Job: carry a servo beside a hollow reducer and let the fitter tension the belt between them. The same part serves two joints of the arm, 80 a year.

Take the reducer's axis as x 0, y 0. Four M4 standoffs rise from the reducer on Ø74, at 60°, 120°, 240° and 300° from x. The servo is 60 mm square, with a Ø50 pilot and four holes for M4 on Ø70, at 45°. Its shaft stands at x 79.4 with the belt at length; allow 1.5 mm each way. The belt pulls with 80 N at rated torque.

Six M3 screw heads (Ø5.5) spin on Ø35.5, level with the plate's near face, and a cable bundle comes out of the middle. In one joint a 12 mm P-clip holds that bundle, on an M4 screw at x −21.5, y 14.

The tighter joint is entered through a window from x −27 to 112, ±38 mm wide at the reducer and ±33 mm at the servo's end.

A flat plate does all of this, so it is laser cut from 4 mm S235, tapped and zinc plated. At 4 mm it takes the servo's M4 threads directly, and the servo is screwed on from its own side.

For tension the whole plate slides: the four standoff holes are slots 4.5 mm wide with 3 mm of travel along x. Clamped by four M4 screws, it holds the belt's 80 N by friction with plenty in hand.

The middle must stay open for the spinning heads, which reach a radius of 20.5 mm. I cut a U of 23 mm radius, open to the end away from the servo, so the plate can also be slid in past cables that are already there. One small lug reaches back into the U for the clip's M4 thread; the other joint leaves it unused. The lug is 6.5 mm wide. Flush with the plate's end it would be 8.1 mm, and that is too much: with the plate slid its full 1.5 mm outward to tighten the belt, the lug's edge would come to 20.4 mm from the reducer's axis, 0.1 mm inside the heads' circle, and the heads run level with the plate's face. At 6.5 mm it leaves 0.7 mm to the heads there and 1.25 mm of steel beside the thread.

The outline is 75 mm wide at the standoffs and 61 mm at the servo, which passes the window. The pilot hole is 50.3 mm.

The part in CadQuery (millimetres):

```python
"""Base motor plate."""

from math import asin, cos, pi, radians, sin

import cadquery as cq


def pitch_radius(pitch, teeth):
    return teeth * pitch / (2 * pi)


def centres(pitch, teeth, driven, driving):
    """Distance between the pulleys at which the belt closes."""
    r1, r2 = pitch_radius(pitch, driven), pitch_radius(pitch, driving)
    span = teeth * pitch / 2 - pi * (r1 + r2) / 2
    for _ in range(8):
        a = asin((r1 - r2) / span)
        span = (teeth * pitch - r1 * (pi + 2 * a) - r2 * (pi - 2 * a)) / (2 * cos(a))
    return round(span, 2)


CLEAR = {3: 3.4, 4: 4.5}  # ISO 273 medium
HEAD = {3: 5.5, 4: 7}  # ISO 4762

# Reducer
in_circle, in_screw = 35.5, 3
post_circle, post_angles, post_screw = 74, (60, 120, 240, 300), 4

# Servo
square, pilot, circle, screw = 60, 50, 70, 4

PLATE_T = 4
PLATE_TRAVEL = 3
clip_at, clip_screw = (-21.5, 14), 4

span, half = centres(5, 58, 32, 20), square / 2
posts = [(post_circle / 2 * cos(radians(a)), post_circle / 2 * sin(radians(a))) for a in post_angles]
edge = CLEAR[post_screw] / 2 + 3.3
wide = max(y for _, y in posts) + edge
tail = min(x for x, _ in posts) - edge - PLATE_TRAVEL / 2
neck = span - half + 4
side = [(tail, wide), (max(x for x, _ in posts) + edge, wide), (neck, half + 0.5), (span + half + 0.5, half + 0.5)]
mouth = in_circle / 2 + HEAD[in_screw] / 2 + 2.5

plate = (
    cq.Workplane("XY")
    .polyline([(x, -y) for x, y in side] + side[::-1])
    .close()
    .extrude(PLATE_T)
    .edges("|Z")
    .filter(lambda e: abs(e.Center().x - neck) > 1)
    .fillet(5)
)

# clears the pulley's screws and the cables
opening = cq.Workplane("XY").center(tail, 0).slot2D(2 * mouth - 2 * tail, 2 * mouth).extrude(PLATE_T)

# lug for the harness's clip: narrow, to clear the pulley's screws with the plate slid out
x, y = clip_at
lug = (
    cq.Workplane("XY")
    .center(x, (y + mouth + 2) / 2)
    .slot2D(mouth + 2 - y + 6.5, 6.5, 90)
    .extrude(PLATE_T)
)

result = (
    plate.cut(opening)
    .union(lug)
    .faces(">Z")
    .workplane(origin=(0, 0, 0))
    .pushPoints([clip_at])
    .circle(clip_screw / 2)
    .cutThruAll()
    .pushPoints(posts)
    .slot2D(PLATE_TRAVEL + CLEAR[post_screw], CLEAR[post_screw])
    .cutThruAll()
    .pushPoints([(span, 0)])
    .circle((pilot + 0.3) / 2)
    .cutThruAll()
    .pushPoints([(span + circle / 2 * cos(radians(a)), circle / 2 * sin(radians(a))) for a in (45, 135, 225, 315)])
    .circle(screw / 2)
    .cutThruAll()
)
```
